- Front plate of a twin syringe pump. It ties valves, motors and drive frame together and closes the wall.
- Datum: deck top, midway between the syringes (X right, H up).
- Valves: axes at X±20, H240, 34 mm square, in front. Their motors sit behind: 22 mm boss, M3 on a 26 mm square. Two of each motor's screws pass through the valve.
- Frame: M3 at X±34, H14 and H140.
- Plunger arms, 6 mm wide, sweep H18 to H90 at X±20.
- Tubes, 3 mm, pass back at H283, 7 mm each side of each valve axis.
- Wall threads M3: (−36, 195), (62, 14), (62, 270).
- Room: H0 to H290; pumps repeat every 120 mm.
- A blocked line loads each syringe with 180 N, 14.5 mm ahead of the plate.
- Edges are tumbled; limit 300 mm.
- 300 a year.

The plate bends because the syringes pull in front of it. In the worst case both are blocked: 2 × 180 N × 16.5 mm = 5,940 N mm. Beside the two motor holes 74.6 mm of 4 mm aluminium is left, so that is 5,940 / 199 = 30 MPa, far below the yield of 5052-H32. Four millimetres also leaves depth for countersunk M3 heads.

It is a flat laser blank, then drilled and countersunk, tumbled and powder coated. At 119 × 289 mm it leaves 1 mm to the next pump and 1 mm at the top and stays within the tumbler's 300 mm.

Two screws of each motor are countersunk, so the valve lies flat over them. The other two pass through the valve and the plate into the motor, and clamp all three. A 22.2 mm hole centres the motor's boss. The plunger arms run in slots 7 mm wide, with 0.5 mm each side. Notches 22 mm wide and 15 mm deep, open at the top edge, let the tubes be laid in from above.

The part in CadQuery (millimetres):

```python
"""Pump plate. x is the brief's X; z = 0 lies 90 mm under the deck top, so H = z - 90."""

import cadquery as cq

BOTH = (-1, 1)
CLEAR = {2.5: 2.9, 3: 3.4, 4: 4.5, 5: 5.5, 6: 6.6, 8: 9}
SINK_RATIO = 2.24  # ISO 10642 head over thread
NEMA14_PITCH = 26
NEMA14_PILOT = 22
T = 1.5
DECK_Z = 90
PANEL_TOP = 379
PLATE_T = 8
SYRINGE_PITCH = 40
STROKE = 60
SYRINGE_XS = [side * SYRINGE_PITCH / 2 for side in BOTH]
PUMP_X0 = -46.5
PUMP_X1 = 72.5
PUMP_T = 4
PUMP_FACE = -T - PUMP_T
SHELF_ZS = (100, 226)
BLADE_W = 6
BLADE_H = 12
BLADE_Z = SHELF_ZS[0] + PLATE_T + STROKE
VALVE_Z = 330

# Places on the front face, as (x, z)
PUMP_SCREWS = [(-36, 285), (62, 104), (62, 360)]
SHELF_SCREWS = [(side * 34, z + PLATE_T / 2) for z in SHELF_ZS for side in BOTH]
VALVES = [(x, VALVE_Z) for x in SYRINGE_XS]
VALVE_MOTOR_SCREWS = [(x + i * NEMA14_PITCH / 2, z + i * NEMA14_PITCH / 2) for x, z in VALVES for i in BOTH]
VALVE_HOLES = [(x + i * NEMA14_PITCH / 2, z - i * NEMA14_PITCH / 2) for x, z in VALVES for i in BOTH]

face = cq.Workplane("XZ", origin=(0, PUMP_FACE, 0))
low, high = DECK_Z + PUMP_T, BLADE_Z + BLADE_H + 1

blade_slots = (
    face.pushPoints([(x, (low + high) / 2) for x in SYRINGE_XS])
    .rect(BLADE_W + 1, high - low)
    .extrude(-PUMP_T)
    .edges("|Y")
    .fillet(0.5)
)

plate = (
    cq.Workplane("XY")
    .box(PUMP_X1 - PUMP_X0, PUMP_T, PANEL_TOP - DECK_Z, centered=False)
    .translate((PUMP_X0, PUMP_FACE, DECK_Z))
    .cut(blade_slots)
    .copyWorkplane(face)
    .pushPoints([(x, PANEL_TOP) for x in SYRINGE_XS])
    .slot2D(2 * 4 + 22, 22, 90)
    .cutBlind(-PUMP_T)  # the tubes go through here
    .pushPoints(VALVES)
    .hole(NEMA14_PILOT + 0.2)
    .pushPoints(PUMP_SCREWS + VALVE_HOLES)
    .hole(CLEAR[3])
    .pushPoints(VALVE_MOTOR_SCREWS + SHELF_SCREWS)
    .cskHole(CLEAR[3], SINK_RATIO * 3, 90)
)

result = plate
```
